- One of two journals on which the telescope of a surveying instrument tilts. It has to repeat its position to microns.
- Datum: its seat on the telescope, distances outward, for the one that takes the end thrust; the other has 0.3 mm more room. The seat is a recess 36 mm across and 1.3 mm deep, with four M3 threads on a 13.75 mm radius.
- It runs in a bronze bush with a 20 mm bore, from 7.03 to 22 mm, chamfered by 0.5 mm at both ends. The bush supports it on two lands underneath, and a plunger presses it down with 10 N.
- The bush's inner face takes end thrust. A collar on the bush, 36.3 mm inside, reaches in to 1.6 mm.
- Outside the bush, a hub with a 20 mm bore goes on from 22.03 mm, seats on the end at 25 mm and is fixed there.
- A cable sleeve 7.9 mm across passes through the middle of one.
- Load: 22 N of weight in a snatch, and 0.6 N m about the axis.
- 1,600 a year. Greased, -20 to +40 °C.

The journal slides slowly on two narrow lands for years, so it must be hard and round. I turn it from 16MnCr5, case harden it with the M2.5 threads masked, as a hard case would make them brittle, then grind the journal and thrust face. No wheel can grind a sharp corner between these two, so it has a radius, drawn at 0.3 mm and allowed down to 0.2 mm, which the 0.5 mm chamfer on the bush's bore clears.

The journal is 19.97 mm across. The plunger keeps it down on the lands, so the 0.03 mm of clearance lies above it and does no harm.

The flange is 35.97 mm across and 7 mm thick. It pilots in the telescope's recess, turns inside the bush's collar, and its outer face is the thrust face. The four M3 heads must stay below that face, so the counterbores are 3.3 mm deep for heads of 3 mm. At 0.6 N m each screw holds 11 N (0.6 / 0.01375 / 4).

An 8 mm bore passes the cable sleeve. Three M2.5 threads in the end, on a 7 mm radius, hold the hub and leave about 1.7 mm of metal on either side.

The model, in FreeCAD:

```python
"""Trunnion."""

import math
import FreeCAD as App
import Part
from FreeCAD import Vector

PITCH = {2: 0.4, 2.5: 0.45, 3: 0.5, 4: 0.7, 5: 0.8, 6: 1}
TRUNNION_D, TRUNNION_BORE, TRUNNION_FLANGE, TRUNNION_SCREW_R, HUB_SCREW_R = 20, 8, 36, 13.75, 7
TRUNNION_T = 7
TRUNNION_L = 25


def polar(r, angle):
    return r * math.cos(math.radians(angle)), r * math.sin(math.radians(angle))


def circle_of(r, count, first=0):
    return [polar(r, first + 360 * k / count) for k in range(count)]


def half_section(*corners):
    """The face of a round piece from corners (diameter, height), each with its chamfer if it has one."""
    points = []
    for before, (d, z, *edge), after in zip(corners[-1:] + corners[:-1], corners, corners[1:] + corners[:1]):
        here = Vector(d / 2, 0, z)
        if edge:
            points += [here + (Vector(n[0] / 2, 0, n[1]) - here).normalize() * edge[0] for n in (before, after)]
        else:
            points.append(here)
    return Part.Face(Part.makePolygon(points + points[:1]))


def drill_depth(size, depth):
    return depth + 3 * PITCH[size]


def tapped_hole(size, depth):
    """A blind or through thread under z = 0, with the tap drill's run-on."""
    core, deep = size - PITCH[size], drill_depth(size, depth)
    section = half_section((0, 0), (size, 0), (size, -depth), (core, -depth), (core, -deep), (0, -deep - 0.3 * core))
    return section.revolve(Vector(0, 0, 0), Vector(0, 0, 1), 360)


def taps(holes):
    return [tapped_hole(size, depth).translated(place) for place, size, depth in holes]


TRUNNION_SCREWS = circle_of(TRUNNION_SCREW_R, 4, 45)
HUB_SCREWS = circle_of(HUB_SCREW_R, 3)
TRUNNION_TAPS = [(Vector(x, y, TRUNNION_L), 2.5, 5.8) for x, y in HUB_SCREWS]
TRUNNION_JOURNAL = TRUNNION_D - 0.03      # it lies in a vee, so this play is all above it
TRUNNION_SCREW_Z = 3.7
TRUNNION_CORNER = 0.3             # radius that the grinding wheel leaves, 0.2 at least; the chamfer on the bush's bore clears it


def trunnion_blank(grind=0.0):
    face = TRUNNION_T + grind
    section = half_section((TRUNNION_BORE, 0, 0.5), (TRUNNION_FLANGE - 0.03, 0, 0.5), (TRUNNION_FLANGE - 0.03, face, 0.3), (TRUNNION_JOURNAL + 2 * grind, face),
                           (TRUNNION_JOURNAL + 2 * grind, TRUNNION_L, 0.5), (TRUNNION_BORE, TRUNNION_L, 0.5))
    blank = section.revolve(Vector(0, 0, 0), Vector(0, 0, 1), 360)
    circles = [e for e in blank.Edges if isinstance(e.Curve, Part.Circle) and abs(e.Curve.Center.z - face) < 0.01]
    return blank.makeFillet(TRUNNION_CORNER, [min(circles, key=lambda e: e.Curve.Radius)])


holes = []
for x, y in TRUNNION_SCREWS:
    holes.append(Part.makeCylinder(1.7, TRUNNION_T, Vector(x, y, 0)))
    holes.append(Part.makeCylinder(3, TRUNNION_T, Vector(x, y, TRUNNION_SCREW_Z)))

trunnion = trunnion_blank().cut(holes + taps(TRUNNION_TAPS))

result = trunnion
Part.show(result)
```
